This sloping panel closes the right side of a robot's shell and carries half of a 1 kN deck load down to the skirt. In mm forward of the shell's rear edge, out from the centreline and up from the floor, its inner face must meet the deck from (41, 353, 688) to (595, 353, 688), a cheek panel down to (685, 405, 595), the removable fore deck through (870, 413, 581) to (1398, 419, 615), and the nose, which is one piece with that fore deck and comes off with it, down to (1389, 453, 555). The skirt meets it along (854, 453, 510) and (2, 453, 510), and the tail through (2, 427, 557). Two M8 screws for the fore deck pass through it 52 mm below that deck's edge, measured square to the edge from its points at 890 and 1366 mm, which puts them at 892.6 and 1368.6 mm. Near the rear it has three 6 mm sound holes, 619 mm up, at 175, 220 and 265 mm. It stands in spray and heat; 150 are needed a year.

The neighbours' corners do not lie in one plane: ahead of the line from (854, 453, 510) to (870, 413, 581) the surface turns by about 2.5°. Two flat panels would need a weld there, in full view. One sheet with a single crease along that line avoids it, and the brake makes it in one stroke.

The deck load arrives along 554 mm of edge and leaves along the skirt, so the sheet works mostly in its own plane. DC01 of 1.9 mm is enough for 0.5 kN, folds without cracking at a 2.5 mm inner radius and welds to the panels round it. Left bare it would rust in the spray, so the shell is painted once it is welded. The crease turns little and runs out at free edges, so its ends cannot tear; the notches there, about 1 mm deep, are not needed for that and do no harm.

Two 9 mm holes give the fore deck's M8 screws some play, because that deck is taken off and put back. Three 6 mm holes near the rear complete the laser's work.

CAD program (build123d, mm):

```python
"""Right flank."""

import math
from build123d import *

SHEET = 1.9
CLEAR = {3: 3.4, 4: 4.5, 5: 5.5, 6: 6.6, 8: 9, 10: 11, 12: 13.5, 16: 18}
DECK = 690
SKIRT_Y, SKIRT_LOW, CREASE_Z, DECK_IN, DECK_HALF = 453, 452, 510, DECK - SHEET, 353
TAIL = [(41, SKIRT_LOW), (2, CREASE_Z), (2, 557), (41, DECK_IN)]
CHEEK_X = 595
WING, KINK, NOSE_TOP, NOSE_LOW, CREASE_X, NOSE_CREASE_Z = (685, 595), (870, 581), (1398, 615), (1373, SKIRT_LOW), 854, 556
SHELL_BEND = 2.5
BRACKETS_X = (890, 1366)
BRACKET_HOLE = 52
SOUND_HOLES = [(175, 619), (220, 619), (265, 619)]
Y = Vector(0, 1, 0)
Z = Vector(0, 0, 1)


def polar(radius, angle, centre=(0, 0)):
    return (centre[0] + radius * math.cos(math.radians(angle)), centre[1] + radius * math.sin(math.radians(angle)))


def frame(origin, z=Z, x=None):
    return Location(Plane(origin, x_dir=x, z_dir=z))


def folded(facets, thickness, radius, inside):
    """Folded sheet from the corners of its inner faces. Facets that share an edge are joined by a bend, with a relief at each end."""
    facets = [[Vector(p) for p in facet] for facet in facets]
    faces = [Face(Wire.make_polygon(facet)) for facet in facets]
    normals = [f.normal_at() * math.copysign(1, f.normal_at().dot(f.center() - Vector(inside))) for f in faces]
    moved, bends = [{} for _ in facets], []
    for i, j in [(i, j) for i in range(len(facets)) for j in range(i)]:
        shared = [(m, n) for m, p in enumerate(facets[i]) for n, q in enumerate(facets[j]) if (p - q).length < 1e-6]
        if len(shared) != 2:
            continue
        a, b = (facets[i][m] for m, _ in shared)
        along, angle = (b - a).normalized(), normals[i].get_angle(normals[j])
        into = {k: along.cross(normals[k]) * (1 if faces[k].is_inside((a + b) / 2 + along.cross(normals[k])) else -1) for k in (i, j)}
        convex = into[j].dot(normals[i]) < 0
        setback = (radius + thickness * (not convex)) * math.tan(math.radians(angle / 2))
        for k, (first, second) in zip((i, j), zip(*shared)):
            for own, other, way in ((first, second, along), (second, first, -along)):
                moved[k][own] = (facets[k][own] + way * (1 + setback) + into[k] * setback, other)
        start, end = moved[i][shared[0][0]][0], moved[i][shared[1][0]][0]
        edge_face = Face(Wire.make_polygon([start, end, end + normals[i] * thickness, start + normals[i] * thickness]))
        bends.append(Solid.revolve(edge_face, angle, Axis(start + normals[i] * (-radius if convex else radius + thickness), normals[i].cross(normals[j]))))
    plates = []
    for facet, changes, normal in zip(facets, moved, normals):
        corners = []
        for k, point in enumerate(facet):
            if k not in changes:
                corners.append(point)
                continue
            leads_in = changes[k][1] == (k + 1) % len(facet)
            side = facet[k - 1] if leads_in else facet[(k + 1) % len(facet)]
            corners += [point + (side - point).normalized() * 6, changes[k][0]][::1 if leads_in else -1]
        plates.append(Solid.extrude(Face(Wire.make_polygon(corners)), normal * thickness))
    return plates[0].fuse(*plates[1:], *bends, tol=1e-4)


def drill(places, d, depth):
    """Flat-bottomed or through holes; each place's z points out of the metal."""
    add([place * Solid.make_cylinder(d / 2, depth, Plane((0, 0, -depth))) for place in places], mode=Mode.SUBTRACT)


def through(a, b, c):
    return Plane(Vector(a), z_dir=(Vector(b) - Vector(a)).cross(Vector(c) - Vector(a)))


def edge_on(a, b):
    """The plane that a side view shows as the line from a to b; its normal points to the left of that line."""
    return through((a[0], 0, a[1]), (b[0], 0, b[1]), (a[0], 1, a[1]))


def spot(plane, point):
    """The place on a plane that lies at (x, z)."""
    level = Vector(point[0], 0, point[1])
    return level + Y * ((plane.origin - level).dot(plane.z_dir) / plane.z_dir.Y)


def corner(a, b, c):
    parts = [q.z_dir.cross(r.z_dir) * p.origin.dot(p.z_dir) for p, q, r in ((a, b, c), (b, c, a), (c, a, b))]
    return (parts[0] + parts[1] + parts[2]) / a.z_dir.dot(b.z_dir.cross(c.z_dir))


def sided(points, side):
    return [Vector(p.X, side * p.Y, p.Z) for p in points]


HEART = (700, 0, 300)  # a point on the inner side of all the shell's facets
SKIRT = through((0, SKIRT_Y, 0), (0, SKIRT_Y, 1), (1, SKIRT_Y, 0))
FLANK = through((0, SKIRT_Y, CREASE_Z), (0, DECK_HALF, DECK_IN), (1, SKIRT_Y, CREASE_Z))
FORE_FLANK = through((CREASE_X, SKIRT_Y, CREASE_Z), spot(FLANK, KINK), (NOSE_TOP[0], SKIRT_Y, NOSE_CREASE_Z))
FORE_TOP = edge_on(KINK, NOSE_TOP)
NOSE = edge_on(NOSE_TOP, NOSE_LOW)
TAIL_CORNERS = [spot(SKIRT, TAIL[0])] + [spot(FLANK, p) for p in TAIL[1:]]
CHEEK_TOP = spot(FLANK, (CHEEK_X, DECK_IN))
CREASE = Vector(CREASE_X, SKIRT_Y, CREASE_Z)
NOSE_CORNERS = [spot(FORE_FLANK, NOSE_TOP), corner(NOSE, FORE_FLANK, SKIRT), spot(SKIRT, NOSE_LOW)]
FORE_EDGE = (NOSE_CORNERS[0] - spot(FLANK, KINK)).normalized()
FORE_INWARD = FORE_EDGE.cross(FORE_TOP.z_dir)
BRACKET_ANGLE = 180 - FORE_TOP.z_dir.get_angle(FORE_FLANK.z_dir)
BRACKET_SCREW = frame(polar(BRACKET_HOLE, BRACKET_ANGLE), Vector(polar(1, BRACKET_ANGLE + 90)), Z)


def flank_places(plane, points, side):
    face = plane.offset(SHEET)
    return [frame(*sided([spot(face, p), face.z_dir], side)) for p in points]


def bracket_places(side):
    """On the edge between fore deck and flank, with x pointing inward along the fore deck and y down."""
    kink = spot(FLANK, KINK)
    inward, down = sided([FORE_INWARD, -FORE_TOP.z_dir], side)
    return [frame(*sided([kink + FORE_EDGE * ((x - kink.X) / FORE_EDGE.X)], side), inward.cross(down), inward) for x in BRACKETS_X]


side = -1

rear = [*TAIL_CORNERS[1:], CHEEK_TOP, spot(FLANK, WING), spot(FLANK, KINK), CREASE]
front = [CREASE, spot(FLANK, KINK), *NOSE_CORNERS[:2]]
with BuildPart() as part:
    add(folded([sided(rear, side), sided(front, side)], SHEET, SHELL_BEND, HEART))
    drill(flank_places(FLANK, SOUND_HOLES, side), 6, SHEET)
    drill([place * BRACKET_SCREW * Pos(0, 0, SHEET) for place in bracket_places(side)], CLEAR[8], SHEET)

result = part.part
```
